Needed: the beam that carries one rotor of a spraying drone. x is counted along it from the arm's folding joint, in mm.

- Inner end: bonded in a socket with a 40.2 bore from x = 22 to 75, and crossed by a level M6 bolt at x = 55.
- Outer end: a clamp for a 40 tube holds the motor from x = 617 to 707. An M4 screw from below at x = 627 keeps it from turning.
- The rotor's axis is at x = 667. It lifts up to 231 N and reacts with 9 N m about the upright axis.
- Two 4.6 mm power leads and a 3 mm signal lead run inside, with slack. They leave upward at x = 671, through an 18 mm hole in the clamp.
- A lamp plugs into the open end at x = 707.
- The owner should be able to make a spare.
- 600 a year.

A spare should be easy to make, so this is stock 6061-T6 tube, sawn to 685 mm, drilled in a jig and anodised.

The outside is 40 mm to suit socket and clamp, and I choose a 1.5 mm wall. The worst section is where the tube leaves the socket: 231 N × 592 mm = 137 N m on 1,683 mm³ gives 81 MPa, about a third of the yield stress. The rotor then rises about 7 mm at full lift. The 37 mm bore has ample room for the leads and their slack.

The holes sit where they do little harm. The 6.4 mm cross hole lies level, on the neutral line of the lift's bending, and inside the socket. The 18 mm lead hole is in the top wall only, 4 mm beyond the rotor's axis, where the clamp surrounds it. The 4.1 mm hole for the M4 screw is in the bottom wall only, with 40 mm of lever left to the rotor.

The part in CadQuery (millimetres):

```python
"""Side tube."""

import cadquery as cq

SIDE_REACH = 667  # from the fold to the rotor
TUBE = 40
TUBE_WALL = 1.5
TUBE_START = 22
CROSS_BOLT_X = 55
CROSS_HOLE = 6.4
SADDLE_X = (-50, 40)
KEY_SCREW_X = -40
KEY_HOLE = 4.1
LEAD_HOLE = 18
LEAD_HOLE_X = 4

reach = SIDE_REACH

tube = (
    cq.Workplane("YZ", origin=(TUBE_START, 0, 0))
    .circle(TUBE / 2)
    .circle(TUBE / 2 - TUBE_WALL)
    .extrude(reach + SADDLE_X[1] - TUBE_START)
)
cross_hole = cq.Workplane("XZ").center(CROSS_BOLT_X, 0).circle(CROSS_HOLE / 2).extrude(TUBE, both=True)
lead_hole = cq.Workplane("XY").center(reach + LEAD_HOLE_X, 0).circle(LEAD_HOLE / 2).extrude(TUBE)
key_hole = cq.Workplane("XY").center(reach + KEY_SCREW_X, 0).circle(KEY_HOLE / 2).extrude(-TUBE)

result = tube.cut(cross_hole).cut(lead_hole).cut(key_hole)
```
